An optical measuring box needs its inner floor, which ties the four walls together and carries a 1.6 kg laser projector. The walls enclose a 188 mm square, and each has holes for three M3 screws at −70, 0 and 70 mm from its middle. The projector's flat foot covers the centre and is held by M5 screws at ±65 and ±66 mm. Underneath, a saddle with M6 threads on a 30 × 68 mm rectangle carries the whole box, up to 8 kg; its 30 mm side is turned 30° clockwise from the box's x axis, seen from above. Two are made a year, for a dry laboratory.

Everything in the box refers to this plate, so it is milled square from 6061-T6, 188 × 188 mm, and black anodised against stray light.

The edge threads set the thickness. With M3 in the middle of an 8 mm edge, 2.5 mm of metal remains on each side. The same 8 mm gives the projector's M5 screws full threads right through, without nuts below.

The saddle's four M6 screws lie under the projector's foot, so they are countersunk from above. Their pattern is turned 30°, which lets the box face its target while the saddle follows its support.

The twelve edge holes are tapped 8 mm deep and end well short of the M5 holes. They are drilled in a jig.

CAD program (CadQuery, mm):

```python
"""Box deck."""

import cadquery as cq

PITCH = {2.5: 0.45, 3: 0.5, 4: 0.7, 5: 0.8, 6: 1, 8: 1.25, 10: 1.5}  # ISO coarse threads
TAP_DRILL = {2.5: 2.05, 3: 2.5, 4: 3.3, 5: 4.2, 6: 5, 8: 6.8, 10: 8.5}
CLEAR = {2.5: 2.9, 3: 3.4, 4: 4.5, 5: 5.5, 6: 6.6, 8: 9}
COUNTERSINK = 2.24  # ISO 10642 head, in diameters
SHAFT_BEARING = 300
BOX_BEARING = 330
BOX = 204
BOX_WALL = 8
BOX_SCREW = 3
BOX_TAP = 8
BOX_SCREW_XS = (-70, 0, 70)
DECK_T = 8
SADDLE_BOLT = 6
SADDLE_BOLTS = [(x, y) for x in (-15, 15) for y in (-34, 34)]
PROJECTOR_SCREW, PROJECTOR_SCREWS = 5, [(x, y) for x in (-65, 65) for y in (-66, 66)]


def drill_depth(size, depth):
    return depth + 3 * PITCH[size]


BOX_IN = BOX - 2 * BOX_WALL
SHAFT_TURN = SHAFT_BEARING - BOX_BEARING
DECK_TAPS = [(x, 0) for x in BOX_SCREW_XS]

deck = (
    cq.Workplane("XY")
    .box(BOX_IN, BOX_IN, DECK_T, centered=(True, True, False))
    .faces(">Z")
    .workplane(origin=(0, 0, 0))
    .transformed(rotate=(0, 0, SHAFT_TURN))
    .pushPoints(SADDLE_BOLTS)
    .cskHole(CLEAR[SADDLE_BOLT], COUNTERSINK * SADDLE_BOLT, 90)
    .faces(">Z")
    .workplane(origin=(0, 0, 0))
    .pushPoints(PROJECTOR_SCREWS)
    .hole(PROJECTOR_SCREW)
)

for side in (">X", ">Y", "<X", "<Y"):
    taps = deck.faces(side).workplane(centerOption="CenterOfBoundBox").pushPoints(DECK_TAPS)
    deck = taps.hole(BOX_SCREW, BOX_TAP)
    taps = deck.faces(side).workplane(centerOption="CenterOfBoundBox").pushPoints(DECK_TAPS)
    deck = taps.hole(TAP_DRILL[BOX_SCREW], drill_depth(BOX_SCREW, BOX_TAP))

result = deck
```
